A toothed belt turns each arm shaft of a robot. Design the pulley on the shaft's lower end. Datum: shaft axis, z = 0 on the shaft's end face, z upward.

- Belt: 3GT, 15 wide, from z = −16.5 to −1.5. The motor's pulley has 36 teeth and the reduction is 5:3. That pulley guides the belt's lower edge only, and the belt must be free to come off downward once the plate below is away.
- Shaft end: 34 diameter, four M4 threads 11 deep on a 27.5 circle.
- Lower bearing: inner ring's face at z = 3, to be pressed through a shim of about 0.5; touch it only inside 39 diameter.
- A fixed post of 17 passes through the middle.
- Room: a plate below at z = −20 and one above at z = 1, the latter with a 56 hole, which the bearing's fixed housing narrows to 47 from z = 2 up.
- Torque: 7 N m peak, both ways. Number: 400 a year.

36 teeth at 5:3 gives 60 here, a pitch diameter of 57.3. At 7 N m the belt pulls 7 / 0.0287 = 244 N. I use 7075 for harder teeth than 6061 would give, turn the blank from bar and mill the teeth and the screw circle.

The toothed band is 16.5 wide for the 15 mm belt. A single 1 mm rim, 61 across, sits on top and guides the upper edge. The lower side stays open, so the belt drops off there.

Above the rim a 39 mm neck rises 2.5 through the plate's hole and presses the bearing ring through the shim. Inside the neck a 34 mm recess centres the shaft.

Four M4 screws go up from below with sunk heads, clear of the lower plate. At an estimated 2.5 kN each, friction holds about 20 N m. The bore is 18: it clears the post by 0.5 and still leaves 0.75 mm of wall beside the head recesses, thinned to 0.25 at the lower face by the bore's 0.5 chamfer.

CAD program (CadQuery, mm):

```python
"""Drive pulley. Here z = 0 is its lower face, which lies at z = -17.5 from the shaft's end face."""

import math
import cadquery as cq

EDGE = 0.5
SHIM = 0.5
CLEARANCE = {2.5: 2.9, 3: 3.4, 4: 4.5, 5: 5.5}        # ISO 273 medium
COUNTERBORE = {3: 6, 4: 8, 5: 9.5}
BELT_PITCH = 3
PITCH_LINE = 0.38
WIDE_BELT_W = 15
GROOVE_D, GROOVE_DEPTH, TIP_R = 1.75, 1.14, 0.35      # the 3GT groove
BELT_PLAY, RIM_T, RIM_H = 1.5, 1, 2
DRIVE_TEETH = (60, 36)
DRIVE_BELT_Z = 500.5
INNER_SHOULDER = 39
PILOT, SHAFT_BORE, SHAFT_CIRCLE = 34, 20, 13.75
CARTRIDGE_Z = (519, 624)
SHOULDER_SHAFT_Z = 517
WIDE_TOOTH_W = WIDE_BELT_W + BELT_PLAY


def polar(r, angle):
    return r * math.cos(math.radians(angle)), r * math.sin(math.radians(angle))


def tip_d(teeth):
    return round(teeth * BELT_PITCH / math.pi - 2 * PITCH_LINE, 2)


def rim_d(teeth):
    return round(tip_d(teeth) + 2 * RIM_H)


def groove_r(teeth):
    return tip_d(teeth) / 2 - GROOVE_DEPTH + GROOVE_D / 2


def tip_angle(teeth):
    """From the middle of a groove to the centre of the tip's radius beside it."""
    a, b, c = groove_r(teeth), tip_d(teeth) / 2 - TIP_R, GROOVE_D / 2 + TIP_R
    return math.degrees(math.acos((a * a + b * b - c * c) / (2 * a * b)))


def toothed_outline(teeth):
    """Round grooves between rounded tips."""
    r, angle, pitch = tip_d(teeth) / 2, tip_angle(teeth), 360 / teeth
    groove, corner, tip = cq.Vector(groove_r(teeth), 0), cq.Vector(*polar(r - TIP_R, angle)), cq.Vector(*polar(r, angle))
    flank = corner + (groove - corner).normalized() * TIP_R
    shoulder = corner + ((flank - corner) + (tip - corner)).normalized() * TIP_R
    flank_r, flank_angle = flank.Length, math.degrees(math.atan2(flank.y, flank.x))
    shoulder_r, shoulder_angle = shoulder.Length, math.degrees(math.atan2(shoulder.y, shoulder.x))

    outline = cq.Workplane("XY").moveTo(*polar(r, -angle))
    for k in range(teeth):
        middle = k * pitch
        outline = (
            outline
            .threePointArc(polar(shoulder_r, middle - shoulder_angle), polar(flank_r, middle - flank_angle))
            .threePointArc(polar(r - GROOVE_DEPTH, middle), polar(flank_r, middle + flank_angle))
            .threePointArc(polar(shoulder_r, middle + shoulder_angle), polar(r, middle + angle))
            .threePointArc(polar(r, middle + pitch / 2), polar(r, middle + pitch - angle))
        )
    return outline.close()


SHOULDER_BEARING_Z = CARTRIDGE_Z[0] + 1
DRIVE_PULLEY_Z = DRIVE_BELT_Z - 1
DRIVE_PULLEY_H, DRIVE_PULLEY_WEB = SHOULDER_BEARING_Z - SHIM - DRIVE_PULLEY_Z, SHOULDER_SHAFT_Z - DRIVE_PULLEY_Z

rim = cq.Workplane("XY", origin=(0, 0, WIDE_TOOTH_W)).circle(rim_d(DRIVE_TEETH[0]) / 2).extrude(RIM_T)

# The pilot's collar stands on the web
collar = (
    cq.Workplane("XY", origin=(0, 0, DRIVE_PULLEY_WEB))
    .circle(INNER_SHOULDER / 2)
    .circle(PILOT / 2)
    .extrude(DRIVE_PULLEY_H - DRIVE_PULLEY_WEB)
    .faces(">Z").edges().chamfer(EDGE)
)

result = (
    toothed_outline(DRIVE_TEETH[0])
    .extrude(WIDE_TOOTH_W)
    .union(rim)
    .faces(">Z").workplane(origin=(0, 0, 0))
    .hole(SHAFT_BORE - 2)
    .faces(">Z").edges().chamfer(EDGE)
    .faces("<Z").edges(cq.selectors.NearestToPointSelector((0, 0, 0))).chamfer(EDGE)
    .union(collar)
    .faces("<Z").workplane(origin=(0, 0, 0))
    .polarArray(SHAFT_CIRCLE, 45, 360, 4)
    .cboreHole(CLEARANCE[4], COUNTERBORE[4], 4.5)
)
```
